The front bumper of a round floor robot (2.06 kg, 0.25 m/s) slides 3 mm straight back when it hits something and reports it after 1 mm. Depths are from the robot's top, distances forward and sideways from its axis.

- Body radius 152; the lid ends 33 deep, and the chassis rim, radius 149.2, begins 41 deep.
- Guides: two 5.8 mm sleeves, 115 forward, 35 to each side, with 2.4 mm of free height from 33.2 deep.
- Springs: two, 4.8 mm outside, 4.1 inside, 14 long at rest; rear ends 131 forward, 22 to each side, centred 34.4 deep, against chassis forks 3 thick with slots 3.4 wide, open upward from 35.6 deep.
- Light beams: 100.5 forward, 34 to each side, 35.1 deep, in 3.1 mm gaps.

It should cover the front 200°. 100,000 a year.

One ABS moulding carries the guides, the springs' seats and the flags for the light beams. The band is 1.8 mm thick and 10.1 mm high, and at full travel lies at the body's 152 mm radius. A band that slim would flex, so a shelf 2 mm thick, reaching 5.7 mm inward, runs along nearly the whole bow.

Two tongues, 2 mm thick in the 2.4 mm gap, have slots of 8.9 x 6.6 mm round the sleeves: 3.1 mm of length to move in and 0.4 mm of play to each side. A flag 1.4 mm thick on each tongue stops 1 mm short of the beam at rest and runs on freely past it. Fingers of 2.4 x 2 mm go through the springs, with upright seats for their front ends. Small horns near the ends of the bow stand 0.4 mm over the chassis rim and land on it if the ends sag.

The model, in CadQuery:

```python
"""Bumper. Built round the body's axis, as it lies when pressed in: -x is forward, and z is the depth from the robot's top, so it points down."""

import math
import cadquery as cq

THIN = 1.8
DRAFT, FINE = 1, 0.6  # degrees: walls that show; ribs, posts and deep walls
BODY_R = 152
LIP_Z = 43.5
RIM_R = 149
RIM_Z = 41
BUMPER_Z = 33.4
BUMPER_END = 80
BUMPER_TRAVEL = 3
TONGUE_Y, TONGUE_END, SLEEVE_X, FINGER_Y, BUMPER_SPRING_X, PLATE_T = 35, -107, -115, 22, (-145, -131), 2
SLEEVE_D, SLOT_W, HORN_ANGLE, SHELF_ANGLE, SHELF_W = 5.8, 6.6, 88, 84, 7.5
SEAT_T = {1: THIN, -1: 1.2}  # the two halves of a spring's seat; the thinner, upper one reaches up inside the lid's wall
BARRIER_AT = (-100.5, 34)
BUMP_TRIP = 1
FLAG = (1.4, 4.5)


def block(x0, x1, y0, y1, z0, z1, angle=0):
    """A block, true to size at z0, extruded to z1; it narrows on the way by the draft angle."""
    plane = cq.Plane(origin=((x0 + x1) / 2, (y0 + y1) / 2, z0), xDir=(1, 0, 0), normal=(0, 0, z1 - z0))
    return cq.Workplane(plane).rect(abs(x1 - x0), abs(y1 - y0)).extrude(abs(z1 - z0), taper=angle)


def plate(x0, x1, y0, y1, radius):
    return block(x0, x1, y0, y1, BUMPER_Z, top).edges("|Z").fillet(radius)


def bumper_arc(profile, end=BUMPER_END):
    """The profile (r, z) revolved about z."""
    return (
        cq.Workplane("XZ")
        .polyline(profile)
        .close()
        .revolve(360 - 2 * end, (0, 0, 0), (0, 1, 0))
        .rotate((0, 0, 0), (0, 0, 1), end)
    )


top, (seat, fork) = BUMPER_Z + PLATE_T, (x + BUMPER_TRAVEL for x in BUMPER_SPRING_X)
middle = BUMPER_Z + PLATE_T / 2

bumper = (
    bumper_arc([(BODY_R - THIN, BUMPER_Z), (BODY_R, BUMPER_Z), (BODY_R - 0.1, LIP_Z), (BODY_R - THIN + 0.1, LIP_Z)], BUMPER_END - 1)
    .faces(">Z")
    .edges(cq.selectors.RadiusNthSelector(-1))
    .fillet(1.2)
)
end_x = BODY_R * math.cos(math.radians(BUMPER_END))
bumper = bumper.intersect(block(-2 * BODY_R, end_x, -2 * BODY_R, 2 * BODY_R, BUMPER_Z, LIP_Z + 1, DRAFT))

# the shelf that stiffens the whole bow, slotted tongues with their flags, spring fingers and their seats
bumper = bumper.union(
    bumper_arc([(BODY_R - SHELF_W, BUMPER_Z), (BODY_R - 1, BUMPER_Z), (BODY_R - 1, top), (BODY_R - SHELF_W, top)], SHELF_ANGLE)
)

slot_x, slot_l = SLEEVE_X + BUMPER_TRAVEL / 2, SLEEVE_D + BUMPER_TRAVEL + 0.1
(beam, y), (thick, high) = BARRIER_AT, FLAG
tongue = (
    plate(seat - 3, TONGUE_END + BUMPER_TRAVEL, TONGUE_Y - 6, TONGUE_Y + 6, 1)
    .union(block(TONGUE_END + BUMPER_TRAVEL - 0.2, beam + BUMPER_TRAVEL - BUMP_TRIP, y - thick / 2, y + thick / 2, BUMPER_Z, BUMPER_Z + high, FINE))
    .cut(plate(slot_x - slot_l / 2, slot_x + slot_l / 2, TONGUE_Y - SLOT_W / 2, TONGUE_Y + SLOT_W / 2, SLEEVE_D / 2))
)

finger = plate(seat - 3, fork + 4, FINGER_Y - 1.2, FINGER_Y + 1.2, 0.8)
for side, seat_t in SEAT_T.items():
    finger = finger.union(block(seat - seat_t, seat, FINGER_Y - 3, FINGER_Y + 3, BUMPER_Z, middle + side * 2.8, FINE))

# carry the ends on the chassis's rim
horn = block(RIM_R - 2.5, BODY_R - 1, -0.8, 0.8, BUMPER_Z, RIM_Z - 0.4, FINE).rotate((0, 0, 0), (0, 0, 1), HORN_ANGLE)

for part in (tongue, finger, horn):
    bumper = bumper.union(part).union(part.mirror("XZ"))

result = bumper
```
